Please design the open case of a slide-in battery for a small drone; a flat lid will close it at z 30.1. A post under the lid, from x −57.6 to −56.3, can reach down to z 21.7 as a stop. x points to the nose, z is up from the feet.

The bay is 28.2 mm wide, with its floor at z 19.2, and runs from the open tail, x −60, to x −7.95. The floor itself is 1.2 mm thick and begins at x −56.9. Overhead there is room up to z 31.4. In its lower corners run 45° rails, 1.2 mm high at the side walls. A pack put in upside down must hit them.

Inside go a cell of 41 × 25 × 8 mm on 1.2 mm tape and a connector, 9.5 mm wide, 3.5 mm high and 5 mm long, facing forward with its top at the lid. Flanges 1.2 mm wide lie behind the front wall.

The bay's floor has a thumb notch, 11 mm wide, from the tail to x −48. Beside it are catch windows out to y ±7.75, with their rear edges at x −54.75. The pack must lock there and come free under a thumb push of less than 10 N, without tools.

We build 100,000 a year.

The pack must lock, release and refuse to go in wrongly, with nothing added to it. ABS suits this: it moulds well at 1.1 mm and takes a small repeated bend.

The lock is part of the floor. A 1 mm slot frees a tongue 14.1 mm long and 15 mm wide. Two barbs, 0.8 mm high, drop into the windows. Lifting them clear, 11.5 mm from the root, strains the plastic by 1.5 × 1.1 × 0.8 / 11.5² = 1.0% and takes about 6 N. The lid's post stops the tip after 1.4 mm, so that a hard push doesn't press the tongue into the cell. Three ribs under the tongue give the thumb its hold to draw the pack out.

The lower corners are bevelled to pass the rails; the upper ones are full, so an inverted pack is stopped.

A notch in the front wall takes the connector from above. Ribs below and behind support it, and the flanges stop it from pulling through. Everything opens upward or downward, so the mould needs no side cores.

CAD program (FreeCAD, mm):

```python
"""Battery tub."""

import math
import FreeCAD as App
import Part
from FreeCAD import Vector

WALL = 1.2
DRAFT = 1.0
KEEL_Z = 18
PACK_X, PACK_Y, PACK_WALL = (-59.5, -8), 14, 1.1
PACK_Z, PACK_RIM_Z = KEEL_Z + WALL, 30.1
BAY_Y = PACK_Y + 0.1
KEY_H, KEY_PLAY = 1.2, 0.3  # rails in the bay's lower corners refuse a pack that is upside down
CONTACT_W = 9.5
CONTACT_H = 3.5
CONTACT_L = 5
CONTACT_PITCH = 3
CONTACT_Z = PACK_RIM_Z - CONTACT_H
LATCH_ROOT_X, LATCH_TIP_X, LATCH_Y, LATCH_SLOT = -43, -57.1, 7.5, 1.0
BARB_X, BARB_L, BARB_W, BARB_H = -54.5, 2.4, 1.8, 0.8
THUMB_RIBS = 3
THUMB_PITCH = 2.6
THUMB_Y = 5
THUMB_Z = 16.8
PACK_GRIP_Y, PACK_GRIP_W = 9, 3  # ribs for a fingernail


def slope(angle):
    return math.tan(math.radians(angle))


def both_sides(half):
    """A whole outline from its left half."""
    return [*half, *[(x, -y, r) for x, y, r in reversed(half) if y]]


def oblong(x0, x1, half, radius=0.0, y=0.0):
    return [(x1, y - half, radius), (x1, y + half, radius), (x0, y + half, radius), (x0, y - half, radius)]


def outline(corners, z, inset=0.0):
    """The wire round anticlockwise corners at height z, moved inward by inset."""
    points, bends = [Vector(x, y, z) for x, y, _ in corners], []
    for k, (point, (_, _, radius)) in enumerate(zip(points, corners)):
        come, go = (point - points[k - 1]).normalize(), (points[(k + 1) % len(points)] - point).normalize()
        turn = math.atan2(come.cross(go).z, come.dot(go))
        inward, hand = Vector(0, 0, 1).cross(come + go), math.copysign(1, turn)
        corner = point + inward * (inset / (1 + come.dot(go)))
        inward.normalize()
        radius = radius and max(radius - hand * inset, 0.25)
        reach = radius * math.tan(abs(turn) / 2)
        bends.append((corner - come * reach, corner + inward * (hand * radius * (1 / math.cos(turn / 2) - 1)), corner + go * reach, radius))
    edges = []
    for (start, middle, end, radius), following in zip(bends, bends[1:] + bends[:1]):
        if radius:
            edges.append(Part.Arc(start, middle, end).toShape())
        edges.append(Part.LineSegment(end, following[0]).toShape())
    return Part.Wire(edges)


def drafted(corners, base, tip, inset=0.0, draft=DRAFT):
    """A prism that has the outline's size at height base and narrows towards tip."""
    return Part.makeLoft([outline(corners, base, inset), outline(corners, tip, inset + abs(tip - base) * slope(draft))], True, True)


def across(points, half, y=0.0):
    """A side profile (x, z), run across from -half to half about y."""
    profile = [Vector(x, y - half, z) for x, z in points]
    return Part.Face(Part.makePolygon(profile + profile[:1])).extrude(Vector(0, 2 * half, 0))


def along(points, x0, x1):
    """A cross section (y, z), run from x0 to x1."""
    profile = [Vector(x0, y, z) for y, z in points]
    return Part.Face(Part.makePolygon(profile + profile[:1])).extrude(Vector(x1 - x0, 0, 0))


def pair(shape):
    return [shape, shape.mirror(Vector(0, 0, 0), Vector(0, 1, 0))]


def key_rails(x0, x1, more=0.0):
    """The bay's two rails; with more, what the pack leaves free for them."""
    foot, side = BAY_Y - KEY_H - more, BAY_Y + 0.3
    return pair(along([(foot, PACK_Z), (side, PACK_Z), (side, PACK_Z + side - foot)], x0, x1))


def pack_plan():
    return both_sides([(PACK_X[1], PACK_Y, 1.5), (PACK_X[0] + 2.5, PACK_Y, 1.5), (PACK_X[0], PACK_Y - 3, 1.5)])


def contact_notch():
    return drafted(oblong(PACK_X[1] - 2, PACK_X[1] + 30, CONTACT_W / 2), CONTACT_Z, PACK_RIM_Z + 1, draft=-0.6)


def latch_slot():
    """The cut that frees the clip's tongue on three sides."""
    tongue = drafted(oblong(LATCH_TIP_X, LATCH_ROOT_X + 1, LATCH_Y), PACK_Z, PACK_Z + PACK_WALL + 0.1, draft=0)
    return drafted(oblong(LATCH_TIP_X - LATCH_SLOT, LATCH_ROOT_X, LATCH_Y + LATCH_SLOT, 0.4), PACK_Z, PACK_Z + PACK_WALL + 0.1, draft=0).cut(tongue)


def pack_room(wall=PACK_WALL):
    """The tub's outer body without a wall; with one, the room inside it."""
    return drafted(pack_plan(), PACK_RIM_Z, PACK_Z + wall, wall, 0.6).cut(key_rails(-90, 0, KEY_PLAY + wall * math.sqrt(2)))


def make_battery_tub():
    barb = across([(BARB_X, PACK_Z), (BARB_X, PACK_Z - BARB_H), (BARB_X + 0.5, PACK_Z - BARB_H), (BARB_X + BARB_L, PACK_Z)], BARB_W / 2, LATCH_Y - BARB_W / 2)
    tub = pack_room(0).cut(pack_room())
    tub = tub.cut(contact_notch()).cut(latch_slot())
    ribs = pair(drafted(oblong(PACK_X[0] + 0.15, PACK_X[0] + 1.35, PACK_GRIP_W / 2, y=PACK_GRIP_Y), PACK_Z, KEEL_Z))
    for y in (CONTACT_PITCH, -CONTACT_PITCH):  # ribs under the socket, and behind it
        ribs.append(drafted(oblong(PACK_X[1] - CONTACT_L - 1.2, PACK_X[1] - CONTACT_L - 0.02, 0.65, y=y), CONTACT_Z + 2, PACK_Z + 0.5, draft=-0.6))
        ribs.append(drafted(oblong(PACK_X[1] - CONTACT_L - 0.5, PACK_X[1] - 0.5, 0.55, y=y), PACK_Z + 0.5, CONTACT_Z, draft=0.6))
    ribs += pair(barb)
    for k in range(THUMB_RIBS):
        x = LATCH_TIP_X + 0.1 + k * THUMB_PITCH
        ribs.append(drafted(oblong(x, x + PACK_WALL, THUMB_Y, 0.4), PACK_Z, THUMB_Z))
    return tub.fuse(ribs).removeSplitter()


result = make_battery_tub()
Part.show(result)
```
